Twelve cables and an earth wire, a loose bundle of 26 mm that twists as the robot turns, must rise through the oil-filled middle of a robot's base drive without touching oil or moving steel. Take the drive's mounting floor as z = 0. Below it the iron deck has a 65 mm counterbore 4 mm deep, then a 60 H7 hole down to z = −19. Above it come a fixed reducer plate with a 60.1 mm bore and an O-ring at z = 7, then a hollow shaft of 64 mm bore that spins at up to 1650 rpm as far as z = 109. A 60 × 80 × 8 lip seal at z = 123 to 131 swings through ±170° on the part, at up to 220°/s. Nothing may rise above z = 144. We need 1,500 a year.

The part is a fixed standpipe, and its outside is set by the seals at 60 mm. A 53 mm bore leaves a 3.5 mm wall and twice the bundle's width, so the cables can twist freely. The spinning shaft clears the outside by 2 mm.

The lowest 15 mm is turned to 60.06 mm and pressed into the deck. A collar, 64 mm across and 3.8 mm thick, lands in the counterbore and sets the depth, so the top always ends at z = 136, 5 mm past the seal. At 4 mm it would fill the counterbore exactly, and a few hundredths too much would lift the reducer off its floor. So its upper face lies 0.2 mm below that floor; with ±0.1 mm on collar and counterbore it never stands proud. Above the collar the diameter is 59.96 mm, which slides through the reducer plate and its O-ring.

I turn it from seamless C45 tube, because boring 53 mm out of solid bar would waste most of the steel. C45 can be induction hardened where the lip runs, and the outside is ground afterwards. The lower end has 1.2 mm chamfers inside and out. For the lip, such a chamfer at the top would be too short and too steep: it would start at 57.6 mm and 45°, where a 60 mm lip seal wants a lead-in from about 56 mm at 15 to 25°. The lip might then fold or be cut at assembly and let oil onto the cables. So the top's outside tapers at 24° over its last 4.5 mm, down to 56 mm, with the taper's lower edge rounded. Taper and rounding lie above z = 131, past the seal, and ease the O-ring on too. The bore is chamfered at both ends to spare the cable jackets in use, but at the top by only 0.5 mm, so that a 1 mm land is left.

The part in CadQuery (millimetres):

```python
"""Cable sleeve."""

import cadquery as cq

STOCK = 3
PRESS = 0.03
PLAY = 0.04
A1_GEAR_OUT_Z = 58
DECK_UNDER = 206
SLEEVE_D, SLEEVE_BORE, SLEEVE_TOP, SLEEVE_COLLAR = 60, 53, 358, (64, 4)
COLLAR_GAP = 0.2  # keeps the sleeve's collar from lifting the reducer off its floor
TAPER_END, TAPER_LENGTH, TAPER_BLEND = 56, 4.5, 2  # the lip seal's lead-in at the sleeve's top
MOUTH_EDGE = 0.5  # the bore's chamfer inside the taper
A1_SEAT = 280

A1_FLOOR = A1_SEAT - A1_GEAR_OUT_Z
SLEEVE_START = DECK_UNDER - A1_FLOOR - STOCK
SLEEVE_END = SLEEVE_TOP - A1_FLOOR
EDGE = 1.2  # the chamfers at the sleeve's bottom

bore_r = SLEEVE_BORE / 2
press_r = SLEEVE_D / 2 + PRESS
collar_r = SLEEVE_COLLAR[0] / 2
play_r = (SLEEVE_D - PLAY) / 2

SLEEVE_PROFILE = [
    (bore_r + EDGE, SLEEVE_START),
    (press_r - EDGE, SLEEVE_START),
    (press_r, SLEEVE_START + EDGE),
    (press_r, -SLEEVE_COLLAR[1]),
    (collar_r, -SLEEVE_COLLAR[1]),
    (collar_r, -COLLAR_GAP),
    (play_r, -COLLAR_GAP),
    (play_r, SLEEVE_END - TAPER_LENGTH),
    (TAPER_END / 2, SLEEVE_END),
    (bore_r + MOUTH_EDGE, SLEEVE_END),
    (bore_r, SLEEVE_END - MOUTH_EDGE),
    (bore_r, SLEEVE_START + EDGE),
]

result = (
    cq.Workplane("XZ")
    .polyline(SLEEVE_PROFILE)
    .close()
    .revolve(360, (0, 0, 0), (0, 1, 0))
    # the blend where the taper starts
    .edges(cq.selectors.NearestToPointSelector((0, 0, SLEEVE_END - TAPER_LENGTH)))
    .fillet(TAPER_BLEND)
)
```
